A robot's lower arm is fastened at the shoulder by nine M10 screws and has a grease plug among them, all in a round recess that needs a cover. Measured from the hub's flat outer face, the recess is 100 mm in bore and 22 mm deep, with a 30° lead-in over its first 1.5 mm. The face is machined out to about 121 mm diameter. Screw heads reach 46 mm from the axis and stand 10 mm above the recess floor. The cover swings with the arm, carries no load, and must keep out dust and splashes. Fitters take it off for greasing with ordinary hand tools; 200 are needed a year.

With no load to carry, the cover can be thin and needs no screws. I turn it from 6061 bar and paint it. A 5.5 mm spigot, 99.8 mm across, enters the recess and stays 6.5 mm clear of the screw heads. A greased O-ring of 2 mm cord holds and seals it: the groove leaves 1.75 mm to the bore, which squeezes the cord by an eighth. On the groove floor the ring measures 100.5 mm outside, so it starts freely in the lead-in's 101.7 mm mouth.

Without a vent, though, the cap would creep out again. The ring seals about 2 mm before the rim seats, which squeezes some 16 cm³ of air into the 175 cm³ behind the cap: 0.09 bar, or 70 N, against roughly 40 N of grip (0.6 N/mm round 314 mm, at a friction of 0.2). So the cap has a 3 mm vent, drilled through the middle of the skin, with a self-adhesive ePTFE vent membrane stuck over it on the inside after painting: this passes air, but neither dust nor splashes. The fitter holds the cap down until the air has passed.

The 120 mm rim covers all but the edge of the machined face. It is 6 mm high with a 3 mm rounded edge, and the inside is hollowed to a 2.5 mm skin. A 1 mm chamfer under the rim takes a screwdriver for prying the cap off.

The model, in FreeCAD:

```python
"""Shoulder cap."""

import FreeCAD as App
import Part
from FreeCAD import Vector

LEAD = 0.5  # lead-in chamfers
CORD = 2  # O-rings
GROOVE = (2.65, 1.5)  # the width of their grooves; the second number, a face groove's depth, is not used here


def turned(profile):
    """A piece that is revolved about z."""
    points = [Vector(r, 0, z) for r, z in profile]
    face = Part.Face(Part.makePolygon(points + points[:1]))
    return face.revolve(Vector(0, 0, 0), Vector(0, 0, 1), 360)


CAP_BORE = 100
SHOULDER_CAP = (120, 6, CAP_BORE)  # diameter, thickness, bore that it is pushed into
SHOULDER_VENT = 3  # lets out the air that the O-ring shuts in; an ePTFE membrane is stuck over it on the inside, after painting
CAP_SKIN, CAP_RIM, CAP_SPIGOT, CAP_PLAY = 2.5, 4, 5.5, 0.2
CAP_RING_Z, CAP_SQUEEZE = -3, 0.25  # a greased O-ring on the spigot holds and seals the cap
CAP_PRY = 1  # a chamfer under the rim takes a screwdriver


def cap_ring(bore_d):
    """The bore of a cap's O-ring, and the floor of its groove."""
    return bore_d - 2 * (CORD - CAP_SQUEEZE)


def cap_profile(d, t, bore_d, vent):
    r, hollow, floor = (bore_d - CAP_PLAY) / 2, bore_d / 2 - CAP_RIM, cap_ring(bore_d) / 2
    low, high = CAP_RING_Z - GROOVE[0] / 2, CAP_RING_Z + GROOVE[0] / 2
    return [(vent / 2, t - CAP_SKIN), (hollow, t - CAP_SKIN), (hollow, -CAP_SPIGOT), (r - LEAD, -CAP_SPIGOT), (r, LEAD - CAP_SPIGOT), (r, low), (floor, low), (floor, high), (r, high), (r, 0),
            (d / 2 - CAP_PRY, 0), (d / 2, CAP_PRY), (d / 2, t), (vent / 2, t)]


cap = turned(cap_profile(*SHOULDER_CAP, SHOULDER_VENT))

# Round the outer top edge
d, t, _ = SHOULDER_CAP
rim = [e for e in cap.Edges
       if isinstance(e.Curve, Part.Circle)
       and abs(e.Curve.Radius - d / 2) < 1e-6
       and abs(e.CenterOfMass.z - t) < 1e-6]
result = cap.makeFillet(t / 2, rim)
Part.show(result)
```
